A prosthetic arm has a dock for its clip-in battery. This part carries the dock's two sprung contacts and the spring plunger that lifts the battery out. 300 a year.

Datum: dock floor z = 0, outward positive; x along the battery from its middle; y across.
- Pocket in the floor: x 17.25 to 49.75, 28.5 mm wide, 3.2 mm deep, corner radius 3.25.
- Opening in the pocket's bottom: x 20 to 47, 11 mm wide, corner radius 3, free below.
- M2 threads in the pocket's bottom at x 34, y ±10.
- Contacts at x 33 and 43: 3 mm barrels with a 4 x 0.6 mm flange, its top at z = -0.6. Leads are soldered on below.
- Plunger at x 25: M5 thread, 18 mm long, top at z = -0.3; it pushes back with up to 18 N.
- The battery rests on the floor and must not rest on this part.
- It must come out for service.

The part is a small insulating carrier with several depths, so I print it in PA12. The plate is 32 x 28 x 3 mm. That leaves 0.25 mm round it in the pocket, and its top lies 0.2 mm under the floor, clear of the battery.

Three millimetres is too short for a good M5 thread in nylon. A block of 26.5 x 10.5 mm therefore reaches 3 mm further down through the opening, and a heat-set insert 6 mm long sits in a 6 mm hole there. The plunger's 18 N presses the plate into its pocket, not against its screws.

Each contact is glued in a 3.2 mm hole. A 4.3 mm recess, 1 mm deep, sets its flange at the right height. The two M2 screws stand outside the block, with heads sunk 1.7 mm so that they stay below the floor. Undone, the plate lifts out on the slack of its leads.

CAD program (CadQuery, mm):

```python
"""Contact plate. Carries the contacts and the ejector. Unscrewed, it lifts out on the slack of its leads."""

import cadquery as cq

PLAY = 0.25  # round the block in the opening
BOND = 0.2
INSERTS = {2: 3, 2.5: 4, 3: 4, 5: 6}  # heat-set inserts, thread and length; their holes are 1 wider than the thread
CLEARANCE = {2: 2.4, 2.5: 2.9, 3: 3.4}
CONTACT_XS = (33, 43)
POGO_D = 3
EJECTOR_X = 25
EJECTOR = (5, 18)
HATCH_X, HATCH_W, HATCH_Z, HATCH_OPENING, HATCH_SCREWS = (17.5, 49.5), 28, (-3.2, -0.2), ((20, 47), 11), [(34, -10), (34, 10)]


def block(xs, width, zs, corner):
    (x0, x1), (z0, z1) = xs, zs
    return (
        cq.Workplane("XY", origin=((x0 + x1) / 2, 0, z0))
        .rect(x1 - x0, width)
        .extrude(z1 - z0)
        .edges("|Z")
        .fillet(corner)
    )


HATCH_SCREW_SEAT = HATCH_Z[1] - 1.7
POGO_FLANGE = (-1.2, -0.6)

plate = block(HATCH_X, HATCH_W, HATCH_Z, corner=3).union(
    block(
        (HATCH_OPENING[0][0] + PLAY, HATCH_OPENING[0][1] - PLAY),
        HATCH_OPENING[1] - 2 * PLAY,
        (HATCH_Z[1] - INSERTS[EJECTOR[0]], HATCH_Z[0]),
        corner=3,
    )
)

plate = (
    plate.faces(">Z")
    .workplane(origin=(0, 0, 0))
    .pushPoints([(EJECTOR_X, 0)])
    .hole(EJECTOR[0] + 1)
    .pushPoints([(x, 0) for x in CONTACT_XS])
    .cboreHole(POGO_D + BOND, POGO_D + 1.3, HATCH_Z[1] - POGO_FLANGE[0])
    .pushPoints(HATCH_SCREWS)
    .cboreHole(CLEARANCE[2], 4.4, HATCH_Z[1] - HATCH_SCREW_SEAT)
)

result = plate
```
